- Floor of a stage that turns reticles in a clean room; every other part stands on it. 40 a year.
- Datum: the turning axis and the plate's top face; x runs lengthwise.
- Deck below: M6 threads at (±150, ±56). M5 levelling screws press on it at (±155, ±67).
- The glass lies 65.5 mm above the datum face, and must lie 70 to 80 mm above the deck.
- Actuator: M6 threads at (±31.75, ±31.75), 6.35 mm dowels at (±31.75, 0). Its damper, 43 mm across, hangs 5.5 mm below the face.
- Box walls, 258 x 150 mm outside: M3 threads at (0, ±72), (±88, ±72), (±126, ±44).
- Fittings on top, M3 screws: (±7.5, 54.5), (45.75, ±58.7), (87.75, ±58.7), (-118, 14), (-118, 62), (-76, 14), (-76, 62), (-118, -63.5), (-104, -26.5), (-38, -51), (-38, 50.5), (-50, 50.5).
- Ground: the plate's static charge drains into the circuit board through its standoffs, which are screwed in at (-118, 14), (-118, 62), (-76, 14) and (-76, 62).
- Load: 4.2 kg. Room: 370 x 190 mm.

Everything is located from this plate, and it must lie flat on the deck, so no screw head may stand out below. At 40 a year I mill it from 6061-T6 and anodise it black. The coat insulates, so the four standoff threads are masked and stay bare.

The thickness is 9 mm. M6 heads sunk 6 mm deep still have 3 mm of metal under them, and a 6 mm well clears the damper by 0.5 mm above a 3 mm floor. The glass then lies 74.5 mm above the deck.

On its levelling screws the plate spans 310 mm. With 41 N in the middle it sags about 41 x 310³ / (48 x 69,000 x 150 x 9³ / 12) = 0.04 mm.

At 325 mm it reaches 33.5 mm beyond the box at each end, where the deck slots, 18 x 7 mm, can be reached from above.

The side walls' screws sit 3 mm from the edge. A closed 6.5 mm seat would break through there, so those seats are open notches. Dowel holes and upper threads are cut in one set-up with the face that the parts stand on.

The model, in FreeCAD:

```python
"""Base plate. The origin is on the turning axis at the underside: the brief's datum face, the top, is z = 9."""

import FreeCAD as App
import Part
from FreeCAD import Vector
import math

PITCH = {2: 0.4, 2.5: 0.45, 3: 0.5, 4: 0.7, 5: 0.8, 6: 1}
CLEAR = {2: 2.4, 2.5: 2.7, 3: 3.4, 4: 4.5, 6: 6.6}
CHIP_ROOM = 3  # pitches of plain hole under a blind thread, where no drill depth is given
BASE_L, BASE_W, BASE_T = 325, 150, 9
SLOT_X, SLOT_Y, SLOT_L, SLOT_W = 150, 56, 18, 7  # for M6 screws into the host's deck
JACK_X = 155
JACK_Y = 67
JACK_D = 5
BOLT_D, BOLT_SQUARE = 6, 63.5  # M6 on 2 1/2 inches: base to actuator
BOLT_SINK_D, BOLT_SINK = 11, 6
DOWEL_D = 6.35
DOWEL_PRESS = 0.03
BASE_THREAD, BASE_DRILL = 6, 7.2  # blind M3 from above
BOX_L = 258
WALL_T = 6
SIDE_Y, END_X = (BASE_W - WALL_T) / 2, (BOX_L - WALL_T) / 2
SIDE_SCREW_X = 88
END_SCREW_Y = 44
NOTCH_W, NOTCH_DEEP = 6.5, 3  # seats of the M3 heads
SIGHT_R = 43
DAMPER_D = 43
DAMPER_ROOM = 1
DAMPER_WELL = 6
VALVE_X, VALVE_Y = -111, -45
MANIFOLD_SCREWS = ((-7, -18.5), (7, 18.5))
FRONT_LANE, BACK_LANE, HOLDER_X = -43.5, 58, -38
HOLDERS = ((HOLDER_X, FRONT_LANE, -1), (-50, BACK_LANE, -1), (HOLDER_X, SIGHT_R, 1))  # place, and the side to which it opens
HOLDER_SCREW = 7.5
BRACKET_PITCH = 15
BRACKET_SCREW_Y = 54.5
FORK_W = 13.4
FLAG_R = 61
FLAG_OVER = 0.25  # the sensor stands' threads are shifted so far toward -x
STAND_T = 1.5
STAND_SCREW_Y = 9.5
STAND_GUIDE_X, STAND_CLAMP_X = 46, 88  # each sensor stand has a guide screw and a clamp screw
STAND_GUIDE_D = 4
STAND_GUIDE_PLAY = 0.3
FORK_INSET = 1  # the sensor stands are set so far inward
FORK_Y = FLAG_R - FORK_INSET + FORK_W / 2
STAND_Y = FORK_Y + STAND_T
BOARD_X = -97
BOARD_Y = 38
BOARD_L = 50
BOARD_W = 56
BOARD_EDGE = 4


def four(x, y):
    return [(-x, -y), (x, -y), (x, y), (-x, y)]


BOLTS = four(BOLT_SQUARE / 2, BOLT_SQUARE / 2)
DOWELS = [(-BOLT_SQUARE / 2, 0), (BOLT_SQUARE / 2, 0)]
SIDE_SCREWS = [(k * SIDE_SCREW_X, s * SIDE_Y) for s in (-1, 1) for k in (-1, 0, 1)]
SIDE_NOTCHES = [(x, y + math.copysign(NOTCH_W / 2, y)) for x, y in SIDE_SCREWS]
END_SCREWS = four(END_X, END_SCREW_Y)
BRACKET_SCREWS = [(s * BRACKET_PITCH / 2, BRACKET_SCREW_Y) for s in (-1, 1)]
BOARD_HOLES = four(BOARD_L / 2 - BOARD_EDGE, BOARD_W / 2 - BOARD_EDGE)
STANDOFFS = [(BOARD_X + x, BOARD_Y + y) for x, y in BOARD_HOLES]
MANIFOLD_FEET = [(VALVE_X + x, VALVE_Y + y) for x, y in MANIFOLD_SCREWS]
HOLDER_SCREWS = [(x, y + side * HOLDER_SCREW) for x, y, side in HOLDERS]
STAND_SLOTS = [(STAND_GUIDE_X, STAND_GUIDE_D + STAND_GUIDE_PLAY), (STAND_CLAMP_X, CLEAR[3])]
STAND_GUIDES, STAND_SCREWS = [[(x - FLAG_OVER, s * (STAND_Y - STAND_SCREW_Y)) for s in (1, -1)] for x, _ in STAND_SLOTS]


def slot(pitch, width, height):
    """A slot-shaped prism along x on z = 0, its end arcs' centres a pitch apart."""
    a, r = pitch / 2, width / 2
    outline = [
        Part.LineSegment(Vector(-a, -r, 0), Vector(a, -r, 0)),
        Part.Arc(Vector(a, -r, 0), Vector(a + r, 0, 0), Vector(a, r, 0)),
        Part.LineSegment(Vector(a, r, 0), Vector(-a, r, 0)),
        Part.Arc(Vector(-a, r, 0), Vector(-a - r, 0, 0), Vector(-a, -r, 0)),
    ]
    wire = Part.Wire([c.toShape() for c in outline])
    return Part.Face(wire).extrude(Vector(0, 0, height))


def through(d, places):
    """Drills that pass right through the plate."""
    return [Part.makeCylinder(d / 2, BASE_T + 2, Vector(x, y, -1)) for x, y in places]


def tapped(d, depth, drill_depth=None):
    """The room of a blind tapped hole below z = 0."""
    core, deep = d - PITCH[d], drill_depth or depth + CHIP_ROOM * PITCH[d]
    thread = Part.makeCylinder(d / 2, depth, Vector(0, 0, -depth))
    drill = Part.makeCylinder(core / 2, deep - depth, Vector(0, 0, -deep))
    tip = Part.makeCone(0, core / 2, 0.3 * core, Vector(0, 0, -deep - 0.3 * core))
    return thread.multiFuse([drill, tip])


base = Part.makeBox(BASE_L, BASE_W, BASE_T, Vector(-BASE_L / 2, -BASE_W / 2, 0))
base = base.cut([slot(SLOT_L - SLOT_W, SLOT_W, BASE_T + 2).translated(Vector(x, y, -1)) for x, y in four(SLOT_X, SLOT_Y)])

# the side screws' seats are open to the edge
notch = slot(NOTCH_W, NOTCH_W, NOTCH_DEEP).rotated(Vector(0, 0, 0), Vector(0, 0, 1), 90)
base = base.cut([notch.translated(Vector(x, y, 0)) for x, y in SIDE_NOTCHES])
base = base.cut([Part.makeCylinder(NOTCH_W / 2, NOTCH_DEEP, Vector(x, y, 0)) for x, y in END_SCREWS])
base = base.cut(through(CLEAR[3], SIDE_SCREWS + END_SCREWS))

base = base.cut([Part.makeCylinder(BOLT_SINK_D / 2, BOLT_SINK, Vector(x, y, 0)) for x, y in BOLTS])
base = base.cut(through(CLEAR[BOLT_D], BOLTS))
base = base.cut(through(DOWEL_D - DOWEL_PRESS, DOWELS))
base = base.cut(through(JACK_D, four(JACK_X, JACK_Y)))
base = base.cut(through(3, BRACKET_SCREWS))

blind = tapped(3, BASE_THREAD, BASE_DRILL)
base = base.cut([blind.translated(Vector(x, y, BASE_T)) for x, y in STANDOFFS + MANIFOLD_FEET + HOLDER_SCREWS + STAND_GUIDES + STAND_SCREWS])

# well for the damper
base = base.cut(Part.makeCylinder((DAMPER_D + DAMPER_ROOM) / 2, DAMPER_WELL, Vector(0, 0, BASE_T - DAMPER_WELL)))

result = base
Part.show(result)
```
